Light from a small circuit board has to reach the front of a battery pack, without letting dew in round the lamps. Measure inward from the pack's outer face, and across from its centre.

The face is polycarbonate, 1.4 mm thick. It has four slots, 6.2 × 2.5, at x −10 and heights −4, 2.3, 8.6 and 14.9, and one opening 10.2 × 36.2 at x 9. A push button, 6.6 across, moves through the middle of that opening. The board's front is 7 in, with a lamp behind each slot and several behind the large opening. Two bosses, 4.6 across, stand at x −1.5, heights ±14. Latch boxes leave 28.2 of width between them.

The only load is a thumb. The lens is never removed. Build 2,000 a year.

Five separate windows would mean five small pieces to place and seal by hand. I join them on one 28 by 38 plate, 1 mm thick, which lies behind the face and welds to it. Opal polycarbonate lets the light through and welds to a polycarbonate face. One two-plate mould makes the piece, gated at the plate's hidden edge.

The windows stand 1.4 forward, flush with the outside. The small ones are 6 by 2.3, which leaves 0.1 all round in their slots.

Behind each small window a light pipe, 4.4 by 1.8, reaches to 5.4 from the outer face. That leaves 1.6 over the board for the lamp, and helps to keep one lamp's light out of the next window. The large strip has no pipes, since it should glow as a whole.

A 7 mm hole lets the button move with 0.2 all round, and two 4.9 mm holes slip over the bosses.

The large strip and the button's hole stand at x 8, 1 mm nearer the centre than the opening I was given. At x 9 the opening ends at 14.1 and the plate at 14, so along that side there is no face to weld to, and a slit 0.1 wide stays open to dew. The latch boxes leave no room for a wider plate. I therefore ask the face's designer to move the opening to x 8, and the designers of the button and the board to move the button, its switch and the strip's lamps by the same 1 mm. The opening then ends at 13.1, and the weld has 0.9 of face there, as it has at the plate's other edges. These changes must go together, since this lens doesn't enter an opening at x 9.

Dew can also come in through the 0.2 round the button, which no weld can close. I therefore ask the board's designer for a clear conformal coating, over the lamps too, and a sealed switch. Dew that comes in there then lies on the coating.

The model, in FreeCAD:

```python
"""Gauge lens. Four gauge windows and the status strip round the key, on one plate.

The pack's outer face lies at y = -65, inward is +y, and z is the height from the pack's centre.
"""

import math
import FreeCAD as App
import Part
from FreeCAD import Vector

DRAFT = 1
FACE_Y = -65
FACE_T = 1.4
GAUGE_X, GAUGE_ZS = -10, (-4, 2.3, 8.6, 14.9)
STRIP_X, STRIP_W, STRIP_H, KEY_D = 8, 10, 36, 6.6  # leaves the plate 0.9 of face to weld to beside the strip's opening
GAUGE_SCREWS = [(-1.5, -14), (-1.5, 14)]
Y = Vector(0, 1, 0)


def tan(angle):
    return math.tan(math.radians(angle))


def outline(at, w, h, r):
    """A wire round an oblong square to y, with its corners rounded."""
    a, b = w / 2, h / 2
    k = r * (1 - math.sqrt(0.5))

    def p(x, z):
        return at + Vector(x, 0, z)

    edges = [
        Part.LineSegment(p(-a + r, -b), p(a - r, -b)),
        Part.Arc(p(a - r, -b), p(a - k, -b + k), p(a, -b + r)),
        Part.LineSegment(p(a, -b + r), p(a, b - r)),
        Part.Arc(p(a, b - r), p(a - k, b - k), p(a - r, b)),
        Part.LineSegment(p(a - r, b), p(-a + r, b)),
        Part.Arc(p(-a + r, b), p(-a + k, b - k), p(-a, b - r)),
        Part.LineSegment(p(-a, b - r), p(-a, -b + r)),
        Part.Arc(p(-a, -b + r), p(-a + k, -b + k), p(-a + r, -b)),
    ]
    return Part.Wire([e.toShape() for e in edges])


def pad(at, way, w, h, depth, r, draft=DRAFT):
    """A block that starts at a point and narrows by its draft."""
    less = 2 * depth * tan(draft)
    return Part.makeLoft([outline(at, w, h, r), outline(at + way * depth, w - less, h - less, r)], True, True)


def bore(at, way, d, length):
    return Part.makeCylinder(d / 2, length, at, way)


inside = FACE_Y + FACE_T
lens = pad(Vector(0, inside, 0), Y, 28, STRIP_H + 2, 1, 1.5)
for z in GAUGE_ZS:
    lens = lens.fuse(pad(Vector(GAUGE_X, inside, z), -Y, 6, 2.3, FACE_T, 0.6))
    lens = lens.fuse(pad(Vector(GAUGE_X, inside, z), Y, 4.4, 1.8, 4, 0.5))  # light pipe
lens = lens.fuse(pad(Vector(STRIP_X, inside, 0), -Y, STRIP_W - 0.1, STRIP_H, FACE_T, 0.8))
lens = lens.removeSplitter()
lens = lens.cut(bore(Vector(STRIP_X, FACE_Y, 0), Y, KEY_D + 0.4, 3))
for x, z in GAUGE_SCREWS:
    lens = lens.cut(bore(Vector(x, inside, z), Y, 4.9, 1))

result = lens.removeSplitter()
Part.show(result)
```
